Dishes and steel sinks get knocked by the spray head of a kitchen rinse valve, and the head's two halves need a seal between them. One soft piece is to do both jobs.

Measured back from the spray face:
- face plate: 54 mm across, rim 48 mm inside, ending at 9.8 mm; ribs inside it rise to 7 mm next to the rim;
- cup: 54 mm across at its rim, which begins at 13 mm and is 50 mm inside, narrowing slightly behind;
- a screw closes the halves to this fixed 3.2 mm gap.

It must hold 8.6 bar at 82 °C without being pushed out through the gap. The head may be 85 mm across at most. Yearly need: 20,000.

EPDM suits hot water and knocks alike. An inner lip, 4 mm thick, fills the 3.2 mm gap at 20% squeeze.

Friction alone is a poor hold against 8.6 bar in hot rubber, so the lip carries a key on each side, 2 mm high. They are 49 mm across behind the cup's rim and 47.5 mm behind the plate's. To leave, the lip must drag both keys through the gap. This still needs a hot pressure test. The forward key stops 0.4 mm short of the ribs.

Outside is a rounded octagon, about 73 mm over the corners and 19 mm long, with at least 7 mm of rubber round the 54.2 mm bore. It starts 1.5 mm behind the spray face, so a flat drop still lands on the plate.

It is compression moulded. The halves meet at mid-lip, where neither sealing face gets flash and neither key is an undercut.

CAD program (FreeCAD, mm):

```python
"""Bumper. Z runs back from its front end, which lies 1.5 mm behind the spray face."""

import math

import FreeCAD as App
import Part
from FreeCAD import Vector

BUMPER_R, BUMPER_MID_R, BUMPER_L, BUMPER_SET_BACK, BUMPER_EDGE = 36.7, 34.5, 19, 1.5, 2.5
BUMPER_BORE, LIP_D, LIP_T, LIP_SQUEEZED, CUP_KEY_D, FACE_KEY_D, KEY_H = 54.2, 43, 4, 3.2, 49, 47.5, 2
FACE_L = 9.8
RIM_X = FACE_L + LIP_SQUEEZED


def corner(k, r):
    return Vector(r * math.cos(math.radians(45 * k)), r * math.sin(math.radians(45 * k)), 0)


def ring(d, z, h):
    outer = Part.makeCylinder(d / 2, h, Vector(0, 0, z))
    return outer.cut(Part.makeCylinder(LIP_D / 2, h, Vector(0, 0, z)))


lip = RIM_X - LIP_SQUEEZED / 2 - BUMPER_SET_BACK

octagon = Part.Wire([
    Part.Arc(corner(k, BUMPER_R), corner(k + 0.5, BUMPER_MID_R), corner(k + 1, BUMPER_R)).toShape()
    for k in range(8)
])

bumper = Part.Face(octagon).extrude(Vector(0, 0, BUMPER_L))
uprights = [e for e in bumper.Edges if isinstance(e.Curve, Part.Line)]
bumper = bumper.makeFillet(2 * BUMPER_EDGE, uprights)
end_edges = [e for f in bumper.Faces if isinstance(f.Surface, Part.Plane) for e in f.Edges]
bumper = bumper.makeFillet(BUMPER_EDGE, end_edges)

bumper = bumper.cut(Part.makeCylinder(BUMPER_BORE / 2, BUMPER_L))
bore_edges = [
    e for e in bumper.Edges
    if isinstance(e.Curve, Part.Circle) and abs(e.Curve.Radius - BUMPER_BORE / 2) < 0.01
]
bumper = bumper.makeFillet(1, bore_edges)

# the lip that seals the head
seal = ring(BUMPER_BORE, lip - LIP_T / 2, LIP_T)
# keys behind the rims of cup and face plate against the pressure
key_l = LIP_T / 2 + KEY_H
cup_key = ring(CUP_KEY_D, lip, key_l)
face_key = ring(FACE_KEY_D, lip - key_l, key_l)

result = bumper.multiFuse([seal, cup_key, face_key])
Part.show(result)
```
